A thin-section bearing carries the rotor of a vacuum feedthrough. This part holds the bearing's inner race up against the rotor's collar. Heights are from the race's underside, and all diameters share the rotor's axis.
- Inner race: 160 mm bore, 165.6 mm outside, 0.5 mm chamfers. It may be up to 0.12 mm under its 8 mm width.
- Rotor: 304L, flat underside 0.15 mm up, with sixteen M4 threads evenly spaced on a 150 mm circle. Every second one is for this part; the others take the worm wheel's screws from above.
- Fixed trough below: 136 to 172 mm diameter, floor 4 mm down. Nothing may touch it while turning.
- Cage, balls and outer race stay free.
- Load: with the chamber vented, 10 N m of tilt tries to lift one side, about 60 N.
- It is baked at 150 °C. We need 60 a year.

The trough leaves 4 mm of height, so the clamp is a flat ring 3.5 mm thick, running 0.5 mm above the floor. Screw heads can't stand below it: the M4 screws are countersunk, in sinks about 2.2 mm deep.

Its outside diameter is 164 mm. It bears on 1.5 mm of the race beyond the chamfer, and stays inside the race's own 165.6 mm, clear of cage and balls. The 138 mm bore runs 1 mm from the trough's inner wall and leaves 1.5 mm of metal beside each countersink.

The ring is flat, because the race already stands 0.15 mm below the rotor. Even a race 0.12 mm narrow is still gripped by 0.03 mm.

It is turned and drilled in 304L, which grows with the rotor in the bake. Soft jaws hold the thin ring without bending it.

The model, in build123d:

```python
"""Race clamp. z = 0 is its underside, where the screws are sunk; the race's underside rests on its top, at z = 3.5."""

from build123d import *

CLEAR = {2: 2.4, 2.5: 2.9, 3: 3.4, 4: 4.5}
SINK = 2.24  # ISO 10642 head over thread diameter
RACE_BORE = 160
RACE_SEAT = 2
CLAMP_BORE = 138
CLAMP_T = 3.5
COLLAR_D = RACE_BORE + 2 * RACE_SEAT
ZERO = 11.25
WHEEL_SCREWS = PolarLocations(75, 8, ZERO).locations
CLAMP_SCREWS = [Rot(Z=22.5) * place for place in WHEEL_SCREWS]
FLIP = Rot(X=180)


def turned(*points):
    """A section of (radius, z) points, revolved."""
    with BuildPart() as piece:
        with BuildSketch(Plane.XZ):
            Polygon(*points, align=None)
        revolve(axis=Axis.Z)
    return piece.part


def ring(bore, outside, height, z=0):
    return turned((bore / 2, z), (outside / 2, z), (outside / 2, z + height), (bore / 2, z + height))


def countersunk(d, depth):
    CounterSinkHole(CLEAR[d] / 2, SINK * d / 2, depth, 90)


with BuildPart() as clamp:
    add(ring(CLAMP_BORE, COLLAR_D, CLAMP_T))
    with Locations(*CLAMP_SCREWS), Locations(FLIP):
        countersunk(4, CLAMP_T)

result = clamp.part
```
